A small hub is wanted to carry an optical code disc on the rear of a motor shaft turning at up to 50 rev/s.

Datum is the face that the disc is bonded to, which looks to the rear. The disc is 28 mm across with an 8 mm bore and 0.3 mm thick, and its track lies at 12.7 mm radius. It has to run true, since any offset shows as an angle error.

The shaft's end is 4.98 mm in diameter, and starts 7.1 mm in front of the datum with a shoulder of 7 mm. It has a flat 5 mm long, 4.5 mm high, ending level with the datum. The hub must slide 0.6 mm either way to set the reader's gap, then lock. Its front end stands in a 14 mm hole in a fixed plate. Behind the datum, soldered pins come within 1.45 mm.

It runs beside a warm motor, in dry air. Make 6,000 a year.

Running true matters most here, so the hub is turned from 6061-T6 bar, its bore reamed and its disc face cut in a collet.

The bore is 5 mm, which slides on the 4.98 mm shaft. A 7.97 mm pilot centres the disc. Together these can put the track off centre by about 0.01 + 0.015 = 0.025 mm, which at 12.7 mm radius is 0.11° once a turn.

The body is 6.5 mm long, and that leaves 0.6 mm to the shaft's shoulder for sliding forward. Its 12 mm outside clears the plate's hole by 1 mm all round and gives a 3.5 mm wall for a tapped M3 hole. The set screw sits 3 mm in front of the disc's face, on the shaft's flat, and locks the gap once it is gauged.

An 18 mm flange, 1 mm thick, gives the disc a bonding face and ends short of the track. The pilot stands 0.8 mm high, clear of the soldered pins.

CAD program (CadQuery, mm):

```python
"""Encoder hub. z = 0 is its front end and z runs to the rear; the disc's face, the brief's datum, is at z = 6.5."""

import cadquery as cq

BREAK = 0.3  # lead-in chamfers
M3 = 3
ENCODER_HUB_D, ENCODER_HUB_BORE, ENCODER_HUB_L = 12, 5, 6.5
HUB_FLANGE_D, HUB_FLANGE_T = 18, 1
HUB_PILOT_D, HUB_PILOT_H = 7.97, 0.8
SET_SCREW_Z = 3.5

bore, flange, top = ENCODER_HUB_BORE / 2, ENCODER_HUB_L - HUB_FLANGE_T, ENCODER_HUB_L + HUB_PILOT_H

# Half a section through the axis, as (r, z)
section = [
    (bore, BREAK),
    (bore + BREAK, 0),
    (ENCODER_HUB_D / 2 - BREAK, 0),
    (ENCODER_HUB_D / 2, BREAK),
    (ENCODER_HUB_D / 2, flange),
    (HUB_FLANGE_D / 2, flange),
    (HUB_FLANGE_D / 2, ENCODER_HUB_L),
    (HUB_PILOT_D / 2, ENCODER_HUB_L),
    (HUB_PILOT_D / 2, top - BREAK),
    (HUB_PILOT_D / 2 - BREAK, top),
    (bore, top),
]
hub = cq.Workplane("XZ").polyline(section).close().revolve(360, (0, 0, 0), (0, 1, 0))

set_screw = cq.Workplane("ZX").center(SET_SCREW_Z, 0).circle(M3 / 2).extrude(ENCODER_HUB_D)

result = hub.cut(set_screw)
```
